A refrigerator's condenser hangs in its cabinet on six of these, which the fitter presses into bracket slots 17 mm wide in walls 5 mm thick. Each one grips a horizontal steel tube, 4.76 mm across, which is the part's datum. The wall stands square to the tube. At the same point a pair of 1.4 mm wires crosses the tube, one on each side, 7.5 mm over both, with ends that wrap round it. The next pairs are 9 mm away along the tube, and the next parallel tube is 22 mm off. The coil weighs 17 N, of which one mount may carry 7 N, and the compressor shakes it at 48 to 58 Hz. The part goes on by thumb, after painting. 1.2 million a year.

To isolate 48 Hz the coil must bounce well below it, so the mount is soft: EPDM of 35 Shore A. The bounce is estimated at 28 to 33 Hz and must be tested.

A 17 mm waist, 5 mm long, fills the slot between two flanges 24 mm square. The whole is 15 mm long, which leaves 0.8 mm to the next wires.

The tube enters through a flared keyhole. Its mouth is 6 mm, its throat 3.4 mm, or 71% of the tube, and its seat 4.3 mm, so the rubber closes behind the tube and grips it. A cross pocket, 9 mm wide and 3 mm long, takes the pair of wires and stops the mount sliding or turning. The pocket's floor is round, with 4 mm of rubber between it and the slot.

It is injection moulded, parted through the bore's axis; the soft keyhole strips off its core.

The model, in FreeCAD:

```python
"""Mount. A grommet about Y, open toward +Z; its waist sits in a slot of the cabinet's bracket."""

from math import sqrt
import FreeCAD as App
import Part
from FreeCAD import Vector

MOUNT_W = 24
MOUNT_L = 15
MOUNT_R = 3.5
MOUNT_EDGE_R = 0.5
WAIST_D = 17
WAIST_L = 5
GRIP_D = 4.3  # stretched a tenth over the tube
THROAT_W, MOUTH_W = 3.4, 6
POCKET_W, POCKET_L = 9, 3


def round_rims(shape):
    """Fillet the edges that lie square to Y."""
    rims = [e for e in shape.Edges if e.BoundBox.YLength < 0.1]
    return shape.makeFillet(MOUNT_EDGE_R, rims)


flange = Part.makeBox(
    MOUNT_W, (MOUNT_L - WAIST_L) / 2, MOUNT_W,
    Vector(-MOUNT_W / 2, -MOUNT_L / 2, -MOUNT_W / 2),
)
flange = flange.makeFillet(MOUNT_R, [e for e in flange.Edges if e.BoundBox.YLength > 0.1])
flange = round_rims(flange)

waist = Part.makeCylinder(WAIST_D / 2, WAIST_L, Vector(0, -WAIST_L / 2, 0), Vector(0, 1, 0))
mount = waist.fuse(flange).fuse(flange.mirror(Vector(0, 0, 0), Vector(0, 1, 0)))

# flared keyhole that snaps over the tube
lip = sqrt(GRIP_D ** 2 - THROAT_W ** 2) / 2
y = -MOUNT_L / 2
left = Vector(-THROAT_W / 2, y, lip)
right = Vector(THROAT_W / 2, y, lip)
grip = Part.Arc(left, Vector(0, y, -GRIP_D / 2), right).toShape()
mouth = Part.makePolygon([
    right,
    Vector(MOUTH_W / 2, y, MOUNT_W / 2),
    Vector(-MOUTH_W / 2, y, MOUNT_W / 2),
    left,
])
keyhole = Part.Face(Part.Wire([grip, mouth])).extrude(Vector(0, MOUNT_L, 0))

# keys on a pair of fins, with an even wall round it
r = POCKET_W / 2
y = -POCKET_L / 2
p1 = Vector(-r, y, 0)
p2 = Vector(r, y, 0)
p3 = Vector(r, y, MOUNT_W)
p4 = Vector(-r, y, MOUNT_W)
slot = Part.Wire([
    Part.Arc(p1, Vector(0, y, -r), p2).toShape(),
    Part.LineSegment(p2, p3).toShape(),
    Part.Arc(p3, Vector(0, y, MOUNT_W + r), p4).toShape(),
    Part.LineSegment(p4, p1).toShape(),
])
pocket = round_rims(Part.Face(slot).extrude(Vector(0, POCKET_L, 0)))

result = mount.cut(keyhole).cut(pocket).removeSplitter()
Part.show(result)
```
